Three of these close on round 1 to 8 mm shanks in a hand-brace drill chuck, each pressing with up to 1,860 N, so 60,000 are needed a year. Measured up from its heel, each slides 3.85 mm outward from shut in a slot 5 mm wide and 14 mm deep, 8 mm wide in its lowest 2 mm and open to an 8.5 mm centre hole; round it stand a cup of 19 mm bore up to 7 mm, with a 20.4 mm groove up to 2 mm, and above that a 22.5 mm bore whose 20 degree cone narrows to 13 mm at 20.5 mm when shut. Springs 3.2 mm across, never shorter than 5.4 mm, push neighbouring jaws apart, and with the cone removed the jaws must stay in until they are pinched together.

A wedge with shoulders, ears and a toe is slow to mill 60,000 times, so it is metal injection moulded in 42CrMo4, then hardened, phosphated and oiled. The spring seats slant to the flat parting and are drilled before hardening.

The two bevels meet at 120 degrees. A small vee between them leaves two ridges 0.87 mm apart that bite the shank, and shanks under about 1.7 mm lie on its flanks. The tang is 4.9 mm thick.

From 14.6 to 20.2 mm, above the slot and inside the mouth, the jaw widens to a full third of a cone. That makes room for two seats 3.4 mm across, which leave the springs 5.7 mm when shut.

The back is at 7.4 mm radius and the tail at 5.65 mm, so they reach bore and cup together. A 0.6 mm toe then hooks into the groove. Ears of 4 mm radius catch under the slot's lips when spread, and clear the centre hole when shut.

The model, in CadQuery:

```python
"""Jaw. Heel on z = 0, bevels meeting on the z axis."""

from math import radians, tan
import cadquery as cq

CARBIDE_POINT, HSS_POINT = 140, 118
MOUTH_D, CONE_ANGLE = 13, 20  # the cone behind the mouth has the slope of the jaws' backs
BORE_D = 22.5
CUP_D = 19
SLOT_W = 5
SLOT_L = 14
SLOT_PLAY = 0.1
TEE_H = 2
JAWS = 3
JAW_OUT, JAW_T, JAW_EDGE = 6, 3.2, 0.35
AJAR = 0.2  # how far each jaw stands from shut
JAW_L, JAW_R, TAIL_L, TOE, TOE_H = 27, 7.4, 8, 0.6, 1.5
EAR_R, EAR_H = 4, TEE_H - 0.2  # ears pass the shank's hole shut, and bear in the T only with the shell off
RIDGE_R = 0.5  # a vee along each jaw leaves two ridges that bite shanks from about 1.7 across; its flanks grip from 0.9
WING_FROM, WING_TO, WING_DRAFT, WING_ROOT = 14.6, 20.2, 5, 0.5  # wings that hold the springs
SEAT_D, SEAT_SINK_D, SEAT_DEPTH, SEAT_R = 3.4, 3.8, 2.8, 4.2


def point_length(d, angle=CARBIDE_POINT):
    """Length of a drill's point."""
    return d / 2 / tan(radians(angle / 2))


SLOPE = tan(radians(CONE_ANGLE))
SECTOR = 360 / JAWS
JAW_TIP_R = MOUTH_D / 2 - JAW_OUT * SLOPE - AJAR
JAW_CONE_FROM = JAW_L - (JAW_R - JAW_TIP_R) / SLOPE
TANG_T, TAIL_R = SLOT_W - SLOT_PLAY, JAW_R - (BORE_D - CUP_D) / 2
SEAT_AT = (WING_FROM + WING_TO) / 2


def seat(side):
    """The mouth of the spring seat in the jaw's left (1) or right (-1) bevel; z points out of the jaw."""
    return cq.Plane(
        cq.Location((0, 0, 0), (0, 0, 1), side * SECTOR / 2)
        * cq.Location((SEAT_R, 0, SEAT_AT), (1, 0, 0), -side * 90)
    )


drilled = True

bevel = cq.Workplane("XZ").transformed(rotate=(0, -SECTOR / 2, 0)).plane

# A third of the cone, with a tail and toe that go down into the body's cup
jaw = (
    cq.Workplane(bevel)
    .polyline([
        (0, 0), (TAIL_R + TOE, 0), (TAIL_R + TOE, TOE_H), (TAIL_R, TOE_H), (TAIL_R, TAIL_L),
        (JAW_R, TAIL_L + JAW_R - TAIL_R), (JAW_R, JAW_CONE_FROM), (JAW_TIP_R, JAW_L), (0, JAW_L),
    ])
    .close()
    .revolve(SECTOR, (0, 0, 0), (0, 1, 0))
)

# Flat blade, two wings, and the tang that slides in the pusher
wing_end = JAW_T / 2 + JAW_R
wing_rise = JAW_R * tan(radians(WING_DRAFT))
wings = (
    cq.Workplane("YZ")
    .polyline([
        (-JAW_T / 2, WING_FROM), (JAW_T / 2, WING_FROM),
        (wing_end, WING_FROM + wing_rise), (wing_end, WING_TO - wing_rise),
        (JAW_T / 2, WING_TO), (-JAW_T / 2, WING_TO),
        (-wing_end, WING_TO - wing_rise), (-wing_end, WING_FROM + wing_rise),
    ])
    .close()
    .extrude(JAW_R)
)
outline = (
    cq.Workplane("YZ")
    .rect(JAW_T, 3 * JAW_L)
    .extrude(JAW_R)
    .union(cq.Workplane("YZ").rect(TANG_T, 2 * SEAT_AT).extrude(JAW_R))
    .union(wings)
    .edges("|X")
    .edges(cq.selectors.BoxSelector((0, -SLOT_W, SLOT_L), (JAW_R, SLOT_W, JAW_L)))
    .fillet(WING_ROOT)
)
jaw = jaw.intersect(outline)

# Ears
jaw = jaw.union(
    cq.Workplane(bevel)
    .rect(EAR_R, EAR_H, centered=False)
    .revolve(SECTOR, (0, 0, 0), (0, 1, 0))
)

# Rounded tip
corners = jaw.edges(
    cq.selectors.BoxSelector((JAW_T, -JAW_T, WING_TO + 1), (JAW_R, JAW_T, JAW_L - 1))
)
jaw = jaw.faces(">Z").edges().add(corners).fillet(JAW_EDGE)

# Gripping vee
jaw = jaw.cut(cq.Workplane("XY").polygon(2 * JAWS, 2 * RIDGE_R).extrude(JAW_L))

# Spring seats
if drilled:
    for side in (1, -1):
        mouth = seat(side)
        drill_point = cq.Solid.makeCone(
            SEAT_D / 2, 0, point_length(SEAT_D, HSS_POINT),
            mouth.toWorldCoords((0, 0, -SEAT_DEPTH)), mouth.zDir * -1,
        )
        jaw = (
            jaw.copyWorkplane(cq.Workplane(mouth))
            .pushPoints([(0, 0)])
            .cskHole(SEAT_D, SEAT_SINK_D, 90, SEAT_DEPTH)
            .cut(cq.Workplane(obj=drill_point))
        )

result = jaw
```
